Sixteen cells, 31.7 kg in two strapped rows, need a seat inside a sheet steel battery housing. The seat must also help to prop the housing's top. Sizes in mm: x from the middle, y rearward from mid-depth, z up from the underside.
- Housing inside: floor z 1.5, top z 378.5, front y −83.5.
- The rows' end plates stand at y −60. Eight M6 bolts along y: x −189.5 and 235.5, z 39, 175, 205, 341; nut shanks 8.7.
- A plate ties both rows together at the left end only.
- Foam packers on floor and top start at y −44.
- From the rear, a hand must reach the display (x −22 to 102) and button (x 144), both at z 190, and the display's lead further left. The lead, 3.8 thick, runs left in front of the seat, then down, and needs tying.
- Three modules on top: 1,530 N, shared with two end walls.
- 40,000 a year.

One sheet does both jobs: an upright panel behind the housing's front, with the cells bolted to it. It is 1.5 mm galvanised steel, pierced, beaded and blanked in a die, then folded on a brake.

Flanges at top and bottom turn rearward for welding to the housing. They end at y −45.5, 1.5 mm short of the packers. The side legs turn forward and stiffen the panel. The right one is 22 mm deep and stops 1.5 mm from the front sheet; 12 mm is enough at the left, where a plate already ties the rows.

Two windows, 210 and 120 mm long and 50 mm high, let a hand through. Beside them and two bolt holes remain 452 − 330 − 2 × 8.7 = 104.6 mm of panel. Even if it bore the whole stack, that gives 1,530 / (104.6 × 1.5) = 9.8 MPa; buckling is to be tested.

Eight beads, 3 mm high, stiffen the sheet in front of the cells. Two lanced bridges and a slot in the left leg take the lead's ties. Beads and bridges are pressed forward, so nothing presses on the cells.

CAD program (FreeCAD, mm):

```python
"""Pack tray. Carries the cells and props the top of the housing; display wires run in front of it.

The solid's x = 0 is the middle of the rows, at x 23 in the housing; its y = 0 is the panel's rear face, at y -60 in the housing. z is the housing's.
"""

import FreeCAD as App
import Part
from FreeCAD import Vector
import math

HEIGHT = 380
MID = HEIGHT / 2
BOTH = (-1, 1)
CLINCH_SHANK = 8.7
SHEET = 1.5
CELL_T = 50
CELLS = 8
PAD_T = 1
PACK_X = 23
ROW_OFF = 83
CELL_PITCH = CELL_T + PAD_T
STACK_L = CELLS * CELL_PITCH + PAD_T
PLATE_T = 16
PLATE_BOLTS = 136
PACK_BOLTS = [(PACK_X + i * (STACK_L + PLATE_T) / 2, MID + row * ROW_OFF + j * PLATE_BOLTS / 2) for row in BOTH for i in BOTH for j in BOTH]
TRAY_L, TRAY_FLANGE = 452, 16
TRAY_LEG, TRAY_DEEP_LEG = 12, 22  # left, where the management plate ties the two rows together, and right
TRAY_WINDOWS, TRAY_WINDOW_H = [(70, 210), (-115, 120)], 50  # x, long: the hand's way to the display and its lead
BEAD_L, BEAD_W, BEAD_R, BEAD_H = 100, 6, 2.5, 3  # the flat top of a stiffening bead
BEADS = [((k - 1.5) * 2 * CELL_PITCH, MID + j * 105) for k in range(4) for j in BOTH]
LANCE_L, LANCE_W, LANCE_H, LANCE_X, LANCE_Z = 18, 4, 3, (-45, -155), 153  # bridges for the ties of the display lead
TIE_SLOT, TIE_SLOT_AT = (5, 2.5), (-7.5, 105)  # one more tie, in the tray's left leg: long, wide; y, z


def outline(corners):
    """A closed wire around square corners, each given as its point and its radius."""
    edges, ends = [], []
    for i, (p, r) in enumerate(corners):
        back = (corners[i - 1][0] - p).normalize()
        on = (corners[(i + 1) % len(corners)][0] - p).normalize()
        ends.append((p + back * r, p + (back + on) * (r * (1 - math.sqrt(0.5))), p + on * r))
    for i, (start, middle, end) in enumerate(ends):
        if corners[i][1]:
            edges.append(Part.Arc(start, middle, end).toShape())
        edges.append(Part.LineSegment(end, ends[(i + 1) % len(ends)][0]).toShape())
    return Part.Wire(edges)


def folded(points, t):
    """The section of a sheet t thick along its middle line, a U bent at an inside radius of t."""
    a, b, c, d = points
    u = (c - b).normalize() * (t / 2)
    v = (a - b).normalize() * (t / 2)
    return Part.Face(outline([
        (a - u, 0), (b - u - v, 2 * t), (c + u - v, 2 * t), (d + u, 0),
        (d - u, 0), (c - u + v, t), (b + u + v, t), (a + u, 0),
    ]))


def rounded(x, y, z, long, high, radius):
    """A rounded rectangle around x, z, upright at y."""
    return outline([(Vector(x + i * long / 2, y, z + j * high / 2), radius) for i, j in ((-1, -1), (1, -1), (1, 1), (-1, 1))])


h = SHEET / 2
edge = TRAY_L / 2 - 3 * SHEET
upright = folded([Vector(-edge, y, z) for y, z in (
    (TRAY_FLANGE - SHEET, SHEET + h), (-h, SHEET + h), (-h, HEIGHT - SHEET - h), (TRAY_FLANGE - SHEET, HEIGHT - SHEET - h))], SHEET)
across = folded([Vector(x, y, TRAY_LEG) for x, y in (
    (h - TRAY_L / 2, -TRAY_LEG), (h - TRAY_L / 2, -h), (TRAY_L / 2 - h, -h), (TRAY_L / 2 - h, -TRAY_DEEP_LEG))], SHEET)

upright = upright.extrude(Vector(2 * edge, 0, 0))
upright = upright.makeFillet(3, [e for e in upright.Edges
                                 if e.CenterOfMass.y > TRAY_FLANGE - SHEET - 0.01 and e.Length < 2 * SHEET])
across = across.extrude(Vector(0, 0, HEIGHT - 2 * TRAY_LEG))
across = across.makeFillet(3, [e for e in across.Edges
                               if e.CenterOfMass.y < 0.01 - TRAY_DEEP_LEG and e.Length < 2 * SHEET])
tray = upright.fuse(across).removeSplitter()

cuts = [Part.Face(rounded(x - PACK_X, 0, MID, long, TRAY_WINDOW_H, 8)).extrude(Vector(0, -SHEET, 0))
        for x, long in TRAY_WINDOWS]
cuts += [Part.makeCylinder(CLINCH_SHANK / 2, SHEET, Vector(x - PACK_X, 0, z), Vector(0, -1, 0)) for x, z in PACK_BOLTS]

long, wide = TIE_SLOT
y, z = TIE_SLOT_AT
left = -TRAY_L / 2
r = wide / 2
s = long / 2 - r
a, b, c, d = [Vector(left, y + i * r, z + j * s) for i, j in ((-1, -1), (1, -1), (1, 1), (-1, 1))]
slot = Part.Wire([
    Part.Arc(a, Vector(left, y, z - long / 2), b).toShape(),
    Part.LineSegment(b, c).toShape(),
    Part.Arc(c, Vector(left, y, z + long / 2), d).toShape(),
    Part.LineSegment(d, a).toShape(),
])
cuts.append(Part.Face(slot).extrude(Vector(SHEET, 0, 0)))
tray = tray.cut(cuts)


def pressed(skin):
    """Beads and tie bridges, pressed toward the front from the depth of skin."""
    shapes = []
    for x, z in BEADS:
        foot = rounded(x, -skin, z, BEAD_W + 2 * BEAD_H, BEAD_L + 2 * BEAD_H, BEAD_R + BEAD_H)
        top = rounded(x, -skin - BEAD_H, z, BEAD_W, BEAD_L, BEAD_R)
        shapes.append(Part.makeLoft([foot, top], True, True))
    for x in LANCE_X:
        x -= PACK_X
        z = LANCE_Z - LANCE_W / 2
        section = Part.makePolygon([
            Vector(x - LANCE_L / 2, -skin, z),
            Vector(x - LANCE_L / 2 + LANCE_H, -skin - LANCE_H, z),
            Vector(x + LANCE_L / 2 - LANCE_H, -skin - LANCE_H, z),
            Vector(x + LANCE_L / 2, -skin, z),
            Vector(x - LANCE_L / 2, -skin, z),
        ])
        shapes.append(Part.Face(section).extrude(Vector(0, 0, LANCE_W)))
    return shapes


tray = tray.multiFuse(pressed(SHEET)).removeSplitter()
tray = tray.cut(pressed(0)).removeSplitter()

result = tray
Part.show(result)
```
